Four screws hold the bottom cap in the lower end of an underwater robot's acrylic hull tube. Needed: a guard that spreads the screw heads' pressure and shields the tube's lower edge from knocks.
- Tube: 153 outside; its end is z = 0.
- Screws: M3 button heads, 5.7 across, radial, at z = 5, every 90 degrees.
- The cap's rim, 152.6 across, continues from z = 0 down to the floor at z = -3; the guard must not touch the floor.
- Each screw carries up to 180 N along the hull's axis.
- Pool water and sea water, rinsed after use.
- It must go on after the tube is in place, and fit tubes that vary a little in diameter.
- Three a year.

The guard has to close round a tube of uncertain diameter, so it is an open ring rather than a closed one. A strip of 1.5 mm stainless 316 is cut by laser with its slots and rolled to 153 inside. The 2 mm seam lies midway between two screws. The ring springs over the tube, and the screws draw it tight.

Round holes wouldn't allow for that uncertain diameter. On a tube 1 mm larger, the two holes beside the seam, 135 degrees from the strip's middle, would fall 2.36 x 0.5 = 1.2 mm short of their screws, and a 3.4 hole gives an M3 screw only 0.2 mm each way: the band would fit only within 0.17 mm of 153. All four are therefore slots, 3.4 high and 6 long along the strip; these give 1.5 mm each way and take a tube up to 1.2 mm larger, and the 5.7 heads still bear above and below them. On a smaller tube the cap's rim sets the limit: the strip rests on it at 152.6, 0.4 mm under 153, before the 2 mm seam closes at 2 / 3.14 = 0.6 mm under.

It is 12 high with its 3.4 slots 7 above the lower edge. On the hull it therefore runs from z = -2 to z = 10: it covers the joint between tube and cap and stays 1 mm off the floor.

If one slot took a screw's whole 180 N, it would see 180 / (3 x 1.5) = 40 MPa, which is little for this steel. Strip and roll need no tool of their own.

The part in OpenSCAD (millimetres):

```openscad
// Foot band. It starts at +x, beside its open seam; it springs over the tube, and its screws draw it tight.
// z = 0 is its lower edge, 2 below the tube's end; FOOT_Z and FOOT_SCREW_Z are heights above the floor.

$fn = 96;

CLEAR_3 = 3.4;
HULL_D = 153;
FOOT_T = 1.5;
FOOT_Z = 1;
FOOT_H = 12;
FOOT_GAP = 2;
FOOT_SEAM = -25;
FOOT_SCREW_Z = 8;
FOOT_SLOT = 6;  // long along the strip, for tubes that vary in diameter
FOOT_BEARINGS = [for (k = [0:3]) FOOT_SEAM + 45 + 90 * k];

FOOT_SWEEP = 360 - round(10 * FOOT_GAP / (HULL_D / 2) * 180 / PI) / 10;

inner = HULL_D / 2;

// A place on a cylinder, with its own z pointing outward.
module radial(bearing, radius, z) {
    rotate([0, 0, bearing])
        translate([radius, 0, z])
            rotate([0, 90, 0])
                children();
}

// A slot, long along y.
module slot(length, width) {
    hull()
        for (side = [-1, 1])
            translate([0, side * (length - width) / 2])
                circle(d = width);
}

difference() {
    rotate_extrude(angle = FOOT_SWEEP, $fn = 360)
        translate([inner, 0])
            square([FOOT_T, FOOT_H]);

    for (bearing = FOOT_BEARINGS)
        radial(bearing - FOOT_SEAM, 0, FOOT_SCREW_Z - FOOT_Z)
            linear_extrude(HULL_D)  // from the hull's axis outward
                slot(FOOT_SLOT, CLEAR_3);
}
```
